A camera aircraft lands under a parachute on a foam skid 50 mm wide, and this piece backs the thin belly over the skid's rear end. It stands between two upright frames whose facing sides are 61 mm apart, and passes the load to them. Taking the rear frame's face and the body's axis as datum, the belly's inside lies 61.9 mm below the axis there and 63.9 mm at the front frame, and curves up toward both sides. An equipment floor has its underside 25 mm below the axis. Drain holes of 4.4 mm lie 53 mm ahead of the datum and 31 mm to each side, and must stay open. The skid can press with 0.46 MPa, or 1.4 kN on this area. Yearly need: 300.

The underside must follow a belly that curves both ways, while the load calls for thin upright ribs. Printing in PA12 gives both without a mould.

The block is 60.8 mm long, which leaves 0.1 mm at each frame for glue, and 50 mm wide like the skid, so it stays clear of the drains. Six lengthwise walls of 1.2 mm enclose five cells, and end walls give the frames a full glue face. The cells are open above and below, so loose powder falls out.

The walls are about 21 mm high and act as beams between the frames. 1.4 kN spread over 61 mm gives 10.7 N m, and with a section modulus of 530 mm³ that is 20 MPa, well under what PA12 bears. The glue at the ends sees about 0.7 MPa.

The model, in CadQuery:

```python
"""Heel block. Ribs that stand on the belly over the skid's heel, and pass its load to the frames that their ends are bonded to.

x points forward and is 137 at the rear frame's front face; z points up from the body's axis.
"""

import math
import cadquery as cq

TAIL_END = -165
NOSE_TIP = 693
FUSELAGE = [(TAIL_END, 33, 33, 33, 2, 2), (-121, 39, 38, 38, 2.1, 2.1), (-50, 47, 46, 46, 2.2, 2.3), (15, 55, 53, 53, 2.3, 2.4),
            (100, 63, 61, 61, 2.4, 2.5), (200, 69, 66, 65, 2.4, 2.6), (300, 71, 67, 66, 2.4, 2.6), (420, 70, 66, 65, 2.4, 2.6),
            (530, 66, 60, 61, 2.4, 2.7), (580, 62, 54, 54, 2.4, 2.9), (620, 56, 46, 44, 2.3, 3.1), (650, 47, 37, 36, 2.2, 3),
            (672, 35, 26, 28, 2.1, 2.6), (686, 21, 15, 18, 2, 2.2), (691, 11, 8, 10, 2, 2), (NOSE_TIP, 3, 2, 3, 2, 2)]
BODY_SKIN = {1: 0.88, -1: 1.05}
BOND = 0.15                                   # glue line
UNDER_SHELL = {side: wall + BOND for side, wall in BODY_SKIN.items()}
DRAFT = 2
PLY = 3
HEEL_FRAME_X = 134
SPAR_FRAME_X = 198
SKID_T = 25
HEEL_TOP, HEEL_WALL, HEEL_CELLS = -41, 1.2, 5


def between(rows, s):
    """The row at s, on curves that pass through the given rows and never overshoot them."""
    rates = [[(v - u) / (b[0] - a[0]) for u, v in zip(a, b)] for a, b in zip(rows, rows[1:])]
    slopes = [rates[0], *([2 * p * q / (p + q) if p * q > 0 else 0 for p, q in zip(a, b)] for a, b in zip(rates, rates[1:])), rates[-1]]
    k = min(max(sum(r[0] <= s for r in rows) - 1, 0), len(rows) - 2)
    h = rows[k + 1][0] - rows[k][0]
    t = (s - rows[k][0]) / h
    if not 0 <= t <= 1:
        end = k + (t > 1)
        return [v + p * (s - rows[end][0]) for v, p in zip(rows[end], slopes[end])]
    return [(1 + 2 * t) * (1 - t) ** 2 * a + t * (1 - t) ** 2 * h * p + t * t * (3 - 2 * t) * b + t * t * (t - 1) * h * q
            for a, b, p, q in zip(rows[k], rows[k + 1], slopes[k], slopes[k + 1])]


def steps(a, b, count):
    return [a + (b - a) * k / count for k in range(count + 1)]


def curve(points):
    return cq.Edge.makeSpline(points, parameters=list(range(len(points))))


def sin(degrees):
    return math.sin(math.radians(degrees))


def cos(degrees):
    return math.cos(math.radians(degrees))


def hull_row(x, depth=0.0):
    row, ahead = between(FUSELAGE, x), between(FUSELAGE, x + 0.1)
    return [x, *(max(row[i] - depth * math.hypot(1, (ahead[i] - row[i]) / 0.1), 1) for i in (1, 2, 3)), *row[4:]]


def hull_point(x, side, angle, depth=0.0):
    """A point of the fuselage's section; angle runs from 0 on the left to 180 on the right."""
    _, half, top, bottom, n_top, n_bottom = hull_row(x, depth)
    high, n = (top, n_top) if side > 0 else (bottom, n_bottom)
    c, s = cos(angle), abs(sin(angle))
    r = (abs(c) ** n + s ** n) ** (-1 / n)
    return cq.Vector(x, (half - math.tan(math.radians(DRAFT)) * high * r * s) * r * c, side * high * r * s)


def hull_arc(x, side, depth=0.0):
    return [hull_point(x, side, angle, depth) for angle in steps(0, 180, 16)]


def hull_half(xs, side, depth=0.0):
    arcs = [hull_arc(x, side, depth) for x in xs]
    return cq.Solid.makeLoft([cq.Wire.assembleEdges([curve(p), cq.Edge.makeLine(p[-1], p[0])]) for p in arcs])


x0, x1, wall = HEEL_FRAME_X + PLY + 0.1, SPAR_FRAME_X - 0.1, HEEL_WALL
pitch = (2 * SKID_T - wall) / HEEL_CELLS
hull = cq.Workplane(obj=hull_half(steps(x0 - 5, x1 + 5, 4), -1, UNDER_SHELL[-1]))

cells = (
    cq.Workplane("XY", origin=((x0 + x1) / 2, 0, -80))
    .rarray(1, pitch, 1, HEEL_CELLS)
    .rect(x1 - x0 - 2 * wall, pitch - wall)
    .extrude(HEEL_TOP + 80)
    .edges("|Z")
    .fillet(1.5)
)

result = (
    cq.Workplane("XY", origin=(x0, 0, -80))
    .box(x1 - x0, 2 * SKID_T, HEEL_TOP + 80, centered=(False, True, False))
    .intersect(hull)
    .cut(cells)
)
```
